- Turns the disc of an air valve in a snorkel when a float rises.
- The lever is fixed on the disc's 12.7 mm spindle. An 8 mm coiled spring pin, pressed into the float's crank, drives it with its free end.
- The crank pivots 80 mm from the spindle's axis, and its pin is 110 mm from that pivot, on the spindle's side. The crank swings 13° each way from the line through both axes.
- The disc must turn through most of a right angle.
- Forces are a few newtons, but it must never stick.
- Salt spray and sea water.
- One per vehicle, 4 a year.

The pin passes beyond the spindle, so a small swing of the crank becomes a large turn. At mid-swing the pin is 30 mm from the spindle. At each end it is 27.2 mm along and 24.7 mm across, which is 36.8 mm away at 42°. So 26° at the float gives about 85° at the disc.

The distance changes by nearly 7 mm, which a round hole could not follow. The slot lets the pin's centre travel from 28.2 to 38.9 mm, with about 2 mm spare at each end. The pin's free end is not squeezed to 8 mm by the crank's hole and can measure 8.55, so in a slot of 8.3 mm it could bind by 0.25 mm. This slot is 8.9 mm wide. That leaves at least 0.35 of play for salt and grit, and little lost motion.

The lever is 66 × 28 mm, cut from 6.35 mm 316 plate. More than 9 mm of metal stays beside the slot, far more than the force needs. The 12.8 mm hole slips over the spindle for welding.

The model, in build123d:

```python
"""Slotted lever."""

import math
from build123d import *

T6 = 6.35
SPINDLE_D = 12.7


def polar(r, angle, centre=(0, 0)):
    return centre[0] + r * math.cos(math.radians(angle)), centre[1] + r * math.sin(math.radians(angle))


def heading(a, b):
    return math.degrees(math.atan2(b[1] - a[1], b[0] - a[0]))


def rect(w, h, r=0, centre=(0, 0)):
    return [(centre[0] + u * w / 2, centre[1] + v * h / 2, r) for u, v in ((-1, -1), (1, -1), (1, 1), (-1, 1))]


def span(u0, u1, v0, v1, r=0):
    return rect(u1 - u0, v1 - v0, r, ((u0 + u1) / 2, (v0 + v1) / 2))


def turn_at(a, b, c):
    return (heading(b, c) - heading(a, b) + 180) % 360 - 180


def corner(a, b, c):
    """Start, middle and end of the arc that rounds the corner b = (u, v, radius)."""
    turn, r = turn_at(a, b, c), b[2] if len(b) > 2 else 0
    back = r * math.tan(math.radians(abs(turn) / 2))
    inward = heading(a, b) + turn / 2 + math.copysign(90, turn)
    return polar(-back, heading(a, b), b), polar(math.hypot(r, back) - r, inward, b), polar(back, heading(b, c), b)


def edges_of(points, closed=False):
    """Lines through points (u, v), with an arc at each (u, v, radius)."""
    n = len(points)
    arcs = [corner(points[k - 1], p, points[(k + 1) % n]) if closed or 0 < k < n - 1 else (p[:2],) * 3 for k, p in enumerate(points)]
    edges = []
    for k, arc in enumerate(arcs):
        if math.dist(arc[0], arc[2]) > 1e-4:
            edges.append(Edge.make_three_point_arc(*arc))
        if (closed or k < n - 1) and math.dist(arc[2], arcs[(k + 1) % n][0]) > 1e-4:
            edges.append(Edge.make_line(arc[2], arcs[(k + 1) % n][0]))
    return edges


def pierced(rim, plane, holes, windows):
    inner = [Wire.make_circle(d / 2, Plane((u, v, 0))) for u, v, d in holes] + [Wire(edges_of(w, True)) for w in windows]
    face = Face(rim, inner)
    return (face if face.normal_at().Z > 0 else -face).moved(plane.location)


def outline(points, plane=Plane.XY, holes=(), windows=()):
    """A sketch with round holes (u, v, diameter) and windows."""
    return pierced(Wire(edges_of(points, True)), plane, holes, windows)


with BuildPart() as p:
    extrude(outline(span(-14, 52, -14, 14, 13), Plane.XZ, [(0, 0, SPINDLE_D + 0.1)], [span(23.7, 43.3, -4.45, 4.45, 4.45)]), -T6)  # the slot clears the coiled pin's free end, of up to 8.55

result = p.part
```
